Steel racks of up to 600 kg rest on our carrier's painted aluminium top plate and must not slide. The hardest stop reaches 2.4 m/s². We need a non-slip layer for the plate, 500 a year.

The plate is 650 by 850, its corners cut off by 90 and rounded to 60. In the middle is a 220 opening through which a camera looks up. Round the centre are eight screw heads in 15 mm counterbores, on a 334 circle, the first at 22.5° from the short axis. Four M8 threads for lifting eyes are on a 504 circle at 45°. Screws and eyes must stay usable with the layer in place.

It may add 3 mm of height at most. Expect oily dust from the press shop and racks set down many times a shift.

A stop of 2.4 m/s² needs a friction of 2.4 / 9.81 = 0.245 under the rack. Steel on paint can fall below that once it is oily, so I use rubber. NBR stands the oil. At 2 mm it keeps within the height and is glued down over its whole face.

Clean and dry, rubber grips steel at 0.5 or more. But an oil film makes smooth rubber slippery too, and can take it below 0.245, so the mat as drawn isn't yet proven for the press shop. Before the die is ordered, a 600 kg rack must be pulled sideways on a mat soiled with the shop's oily dust, and must hold at least 600 × 2.4 = 1440 N. If it slips sooner, the mat needs a ribbed top, for which 1 mm of height is left, and the same pull again. No mat is released until one passes.

The outline follows the plate 4 mm inside its edge, which makes it 642 by 842. The middle opening is 228, also 4 back, and stays out of the camera's view.

Eight 17 mm holes clear the counterbores, so the plate can be unscrewed without lifting the mat. Four 24 mm holes let the collars of the lifting eyes sit on metal. All of this is flat, and one steel-rule die cuts outline and holes in a single stroke.

The model, in FreeCAD:

```python
"""Friction mat."""

import math
import FreeCAD as App
import Part
from FreeCAD import Vector

LIFT_R = 252
OUTER_CIRCLE = 334
PLATE_W = 650
PLATE_L = 850
PLATE_CUT = 90
PLATE_R = 60
PLATE_HOLE_D = 220
MAT_T = 2


def circle_of(diameter, count, start=0):
    return [polar(diameter / 2, start + 360 * k / count) for k in range(count)]


def polar(radius, angle):
    return Vector(radius * math.cos(math.radians(angle)), radius * math.sin(math.radians(angle)), 0)


def holes(points, diameter):
    """Round holes through the mat."""
    return [Part.makeCylinder(diameter / 2, MAT_T + 2, p - Vector(0, 0, 1)) for p in points]


PLATE_SCREWS, PLATE_SINK, LIFTING_EYES = circle_of(OUTER_CIRCLE, 8, 22.5), (15, 9), circle_of(2 * LIFT_R, 4, 45)


def plate(inset, thickness):
    x, y = PLATE_W / 2 - inset, PLATE_L / 2 - inset
    c = PLATE_CUT - inset * (2 - math.sqrt(2))
    points = [
        Vector(x, c - y, 0),
        Vector(x, y - c, 0),
        Vector(x - c, y, 0),
        Vector(c - x, y, 0),
        Vector(-x, y - c, 0),
        Vector(-x, c - y, 0),
        Vector(c - x, -y, 0),
        Vector(x - c, -y, 0),
    ]
    outline = Part.Face(Part.makePolygon(points + points[:1]))
    solid = outline.extrude(Vector(0, 0, thickness))
    corners = [e for e in solid.Edges if abs(e.CenterOfMass.z - thickness / 2) < 0.01]
    return solid.makeFillet(PLATE_R - inset, corners)


part = plate(4, MAT_T)
part = part.cut(
    holes([Vector(0, 0, 0)], PLATE_HOLE_D + 8)
    + holes(PLATE_SCREWS, PLATE_SINK[0] + 2)
    + holes(LIFTING_EYES, 24)
)

result = part
Part.show(result)
```
